Seal the signal lead where it enters a motor's rear cover: 20,000 a year, to IP65.

The origin is on the cover's flat pad, midway between two screws at x = ±11.3; y runs rearward, z outward. The flat ends at y = 1.8. Nine 1 mm wires go down through an 8.5 mm hole at (2, -4.2), whose edge must not touch them.

A rigid six-sided cap, 28 × 15 mm with its front at y = -11, covers the place. Its front and slanted walls are 1.5 mm thick, and its underside stops 1.6 mm above the pad. It stands on feet in the two rear corners, beyond x = ±8.9 and y = -2.4. The lead's round jacket, 6 mm across, leaves through the cap's front left slant at 45°, its axis crossing the slant at (-9.5, -8), 4.7 mm above the pad, by an arched opening 7.3 mm wide. Inside the cap the jacket carries a crimped six-sided ferrule, 6.6 mm across the flats and 3 mm long, which starts 2.8 mm behind the slant.

Two leaks meet here, under the cap and round the jacket, and a loose gasket plus a loose bush would leave a third between them. One NBR moulding closes all of them.

The pad is 1 mm thick, with a rim 2.1 mm high under the cap's wall. The cap squeezes the rim to 1.6 mm, or 24 %. The rear corners are cut away with 0.15 mm of clearance, so the feet stand on metal and limit that squeeze. The pad stops where the cover's flat ends.

On the slant stands a bush 7.8 mm across with a 6 mm bore. The 7.3 mm arch presses it onto the jacket. A nose 2.5 mm long stands outside and supports the lead where it bends. A mould slide forms the nose and bore.

Below the pad, a tube 5 mm long with a wall of 1 mm lines the cover's hole and keeps its edge off the wires.

CAD program (OpenSCAD, mm):

```openscad
// Encoder grommet.

$fn = 96;
eps = 0.01;

PAD_Z = 136;
PAD_EDGE_R = 1.2;
LEAD_HOLE_D = 8.5;
OUTLET_W = 28;
OUTLET_WALL = 1.5;
OUTLET_DRAFT = 1;
OUTLET_SCREW_X = 11.3;
OUTLET_FOOT_D = 4.8;
GASKET_T = 1;
GASKET_RIM = 2.1;  // under the outlet's wall
BUSH_FOOT = 0.8;  // rubber under each round bush
BUSH_GRIP = 1.6;  // its length inside the outlet
LINING_T = 1;
LINING_L = 5;
SIGNAL_Z = 133;
SIGNAL_FRONT = -11;
SIGNAL_SLANT = 7.5;
SIGNAL_CABLE_D = 6;
SIGNAL_BUSH_D = 7.8;
SIGNAL_NOSE = 2.5;
SIGNAL_SHIFT = 1.1;  // of the cable, forward from the middle of its slant
SIGNAL_HOLE = [2, -4.2];
SIGNAL_FLAT = PAD_Z - PAD_EDGE_R - SIGNAL_Z;  // where the pad's flat ends behind the screws
SIGNAL_FERRULE = [5.2, 6.6, 3];
FERRULE_PLAY = 0.1;

SLANT_MIDDLE = [(SIGNAL_SLANT - OUTLET_W) / 2, SIGNAL_FRONT + SIGNAL_SLANT / 2, BUSH_FOOT + SIGNAL_BUSH_D / 2];
SIGNAL_MOUTH = SLANT_MIDDLE + SIGNAL_SHIFT * [cos(-45), sin(-45), 0];


// Moves to the cable's mouth, with z along the cable and y up
module at_mouth() {
    translate(SIGNAL_MOUTH) rotate([90, 0, -45]) children();
}

module round_corners(r) {
    offset(r = r) offset(delta = -r) children();
}

module signal_plan() {
    x = OUTLET_W / 2;
    round_corners(0.8)
        polygon([
            [-x + SIGNAL_SLANT, SIGNAL_FRONT],
            [x - SIGNAL_SLANT, SIGNAL_FRONT],
            [x, SIGNAL_FRONT + SIGNAL_SLANT],
            [x, SIGNAL_FLAT],
            [-x, SIGNAL_FLAT],
            [-x, SIGNAL_FRONT + SIGNAL_SLANT]
        ]);
}

// A round-topped block about the cable that leaves by this mouth, with drafted sides.
module arch(width, inward, down) {
    r = width / 2;
    foot = r + down * tan(2 * OUTLET_DRAFT);
    translate([0, 0, -inward])
        linear_extrude(inward) {
            circle(r);
            polygon([[r, 0], [foot, -down], [-foot, -down], [-r, 0]]);
        }
}

// The two rear corners, where an outlet stands on feet; their heels keep the gasket from tipping it.
module feet_plan(play = 0) {
    for (side = [0, 1])
        mirror([side, 0])
            translate([OUTLET_SCREW_X, 0])
                offset(r = OUTLET_FOOT_D / 2 + play) square(OUTLET_W);
}

// The inside of the outlet. Its slants lie beside the ferrule and behind the bush.
module signal_room_plan() {
    beside = SIGNAL_FERRULE[1] / 2 + 2 * FERRULE_PLAY;
    x = -SIGNAL_MOUTH[0] + (beside - OUTLET_WALL) * cos(45);
    y = SIGNAL_MOUTH[1] + (beside + OUTLET_WALL) * sin(45);
    front = SIGNAL_FRONT + OUTLET_WALL;
    back = SIGNAL_FLAT - OUTLET_WALL;
    front_x = x - (y - front);
    back_x = x - (back - y);
    round_corners(0.8)
        polygon([
            [front_x, front], [x, y], [back_x, back],
            [-back_x, back], [-x, y], [-front_x, front]
        ]);
}

// A pad of 50 Shore A with a raised rim, and the cable's bush standing on its edge.
module gasket() {
    difference() {
        union() {
            difference() {
                linear_extrude(GASKET_RIM)
                    difference() {
                        signal_plan();
                        feet_plan(0.15);
                    }
                translate([0, 0, GASKET_T])
                    linear_extrude(GASKET_RIM) signal_room_plan();
            }
            at_mouth() {
                arch(SIGNAL_BUSH_D, BUSH_GRIP, SIGNAL_MOUTH[2]);
                translate([0, 0, -eps])
                    cylinder(h = SIGNAL_NOSE + eps, r1 = SIGNAL_BUSH_D / 2 - 0.05, r2 = SIGNAL_BUSH_D / 2 - 0.15);
            }
        }
        at_mouth()
            translate([0, 0, -BUSH_GRIP - eps])
                cylinder(h = SIGNAL_NOSE + BUSH_GRIP + 2 * eps, d = SIGNAL_CABLE_D);
    }
}

module grommet() {
    // A lining keeps the cores off the cover
    r = LEAD_HOLE_D / 2;
    lean = LINING_L * tan(OUTLET_DRAFT);
    difference() {
        union() {
            gasket();
            translate([SIGNAL_HOLE[0], SIGNAL_HOLE[1], -LINING_L])
                cylinder(h = LINING_L + eps, r1 = r - lean, r2 = r);
        }
        translate(SIGNAL_HOLE)
            rotate_extrude()
                polygon([
                    [0, -LINING_L - eps],
                    [r - LINING_T + lean, -LINING_L - eps],
                    [r - LINING_T, 0],
                    [r - LINING_T, GASKET_T + eps],
                    [0, GASKET_T + eps]
                ]);
    }
}

grommet();
```
